A surgical punch has an assembly hole through the back of its handle. Once the rod is in, the hole must be closed for good, so that it does not collect soil.

Along the hole's axis, x runs forward from the handle's pivot:

- The hole is 2.6 mm across, in hardened 420 stainless, and is not ground after hardening. Each one can be gauged.
- It leaves the back of the head on a slant, from about x = −6 at the top to x = −9 at the bottom, and the closed surface must be smooth there.
- A slot 2 mm wide crosses the hole from below, ahead of about x = −6.7. Hole, slot and slanted back leave knife-thin lips that must not be held under tension.
- A moving tongue swings back to x = −3.5.
- No working load. Washing, saline and steam at 134 °C.
- 2,000 a year.

With no load to carry, the plug only has to close the hole and stay put without straining the thin lips. A press fit over its whole length would bear on both of them, so it grips by a short band alone.

The band is at the inner end, starting at x = −3.8, which clears the tongue. It is 0.8 mm long, including a 0.1 mm lead-in, and 2.62 mm across, 0.02 mm over the hole. Behind it the plug is 2.55 mm, leaving 0.025 mm a side round the lips. Left empty, that gap is open at the back of the head and collects soil, about 1.4 mm deep at the top and right through to the slot at the bottom. So the thinner part is coated with autoclavable medical-grade epoxy before it is pressed in, which fills the 0.025 mm all round; what runs into the slot is wiped out from below, with the handles wide open, before it cures, so that the tongue stays free.

Annealed 304 is much softer than the head, so the band gives way before the hard steel does, and it stands saline and steam. The plug is sawn from round bar and ground to the gauged hole. Its rear end follows the slant of the head and is dressed flush once the epoxy has cured.

The part in FreeCAD (millimetres):

```python
"""Plug."""

from math import cos, radians, sin, tan

import FreeCAD as App
import Part
from FreeCAD import Vector

NOSE_D = 5
NOSE_FROM = 13
NOSE_LEAD = 4
DRAFT = 5  # on the edges of the forged shanks
SHANK_ANGLE = 45.5
# x runs down the face that looks at the other handle
SHANK = App.Placement(
    Vector(0, 0, 0),
    App.Rotation(Vector(0, 0, 1), SHANK_ANGLE + 180) * App.Rotation(Vector(1, 0, 0), 180))
HEAD_ROWS = [
    (9, -3.2, 90, 5.7, 5, 2.3, 2.3),
    (5, -5, 90, 7.6, 4.9, 1.5, 2.2),
    (1, -6.9, 92, 9.7, 4.8, 0.6, 2),
    (-2.5, -7.5, 100, 10, 4.7, 0.4, 1.8),
    (-6, -7.8, 110, 7.3, 4.6, 0.4, 1.5),
    (-9.5, -9.9, 125, 4.9, 4.5, 0.4, 1.3)]
SHANK_ROWS = [
    (20, 0, 90, 3.6, 4.3, 0.4, 1.2),
    (27, 0, 90, 2.8, 4.1, 0.4, 1.2),
    (35, 0, 90, 2.4, 3.9, 0.4, 1.2),
    (43, 0, 90, 2.4, 3.8, 0.4, 1.2),
    (51, 0, 90, 2.2, 3.5, 0.7, 1),
    (58, 0.4, 90, 1.6, 2.4, 0.7, 0.7)]
SLOT_R = 12.5
PLUG_FROM = -3.8
PLUG_TIGHT = 0.02
PLUG_GRIP, PLUG_LEAD = 0.8, 0.1  # only this band grips; behind it the plug clears the hard head's thin lips
BORE = 2.6
SLIP = 0.05  # filled with epoxy all round, against soil


def corner_points(x, z, radius, start):
    """Start, middle and end of a rounded corner about the centre x, z."""
    turn = 90 - DRAFT
    return [
        Vector(x + radius * cos(radians(a)), 0, z + radius * sin(radians(a)))
        for a in (start, start + turn / 2, start + turn)
    ]


def shank_section(x, y, angle, width, thick, near_radius, far_radius):
    lean = thick / 2 * tan(radians(DRAFT))
    setback = tan(radians((90 - DRAFT) / 2))  # from corner to tangent point, per radius
    near_x = lean + near_radius * setback
    far_x = width - lean - far_radius * setback
    near_z = thick / 2 - near_radius
    far_z = thick / 2 - far_radius

    near = Vector(0, 0, 0)
    far = Vector(width, 0, 0)
    a = corner_points(far_x, far_z, far_radius, DRAFT)
    b = corner_points(near_x, near_z, near_radius, 90)
    c = corner_points(near_x, -near_z, near_radius, 180 + DRAFT)
    d = corner_points(far_x, -far_z, far_radius, 270)
    curves = [
        Part.LineSegment(far, a[0]),
        Part.Arc(*a),
        Part.LineSegment(a[2], b[0]),
        Part.Arc(*b),
        Part.LineSegment(b[2], near),
        Part.LineSegment(near, c[0]),
        Part.Arc(*c),
        Part.LineSegment(c[2], d[0]),
        Part.Arc(*d),
        Part.LineSegment(d[2], far),
    ]
    section = Part.Wire([curve.toShape() for curve in curves])
    section.Placement = App.Placement(Vector(x, y, 0), App.Rotation(Vector(0, 0, 1), angle))
    return section


def fixed_forging():
    seams = 0, 8, 85, 95, 172, 180, 188, 265, 275, 352, 360  # where the head's flats and corners run out
    arcs = [
        Part.makeCircle(NOSE_D / 2, Vector(0, 0, 0), Vector(0, 0, 1), start, end)
        for start, end in zip(seams, seams[1:])
    ]
    nose = Part.Wire(arcs)
    # turns x to y, y to z and z to x
    nose.Placement = App.Placement(Vector(NOSE_FROM, 0, 0), App.Rotation(Vector(1, 1, 1), 120))
    head = [shank_section(*row) for row in HEAD_ROWS]
    shank = [shank_section(*row) for row in SHANK_ROWS]
    for section in shank:
        section.Placement = SHANK * section.Placement
    lead = nose.translated(Vector(NOSE_LEAD, 0, 0))
    return Part.makeLoft([lead, nose, *head, *shank], True, False, False, 8)


back = Vector(-1, 0, 0)
grip_r = (BORE + PLUG_TIGHT) / 2
lead_in = Part.makeCone(grip_r - PLUG_LEAD, grip_r, PLUG_LEAD, Vector(PLUG_FROM, 0, 0), back)
grip = Part.makeCylinder(grip_r, PLUG_GRIP - PLUG_LEAD, Vector(PLUG_FROM - PLUG_LEAD, 0, 0), back)
body = Part.makeCylinder(
    (BORE - SLIP) / 2, SLOT_R - PLUG_GRIP, Vector(PLUG_FROM - PLUG_GRIP, 0, 0), back)
plug = grip.multiFuse([lead_in, body]).removeSplitter()
plug = plug.common(fixed_forging())

result = plug
Part.show(result)
```
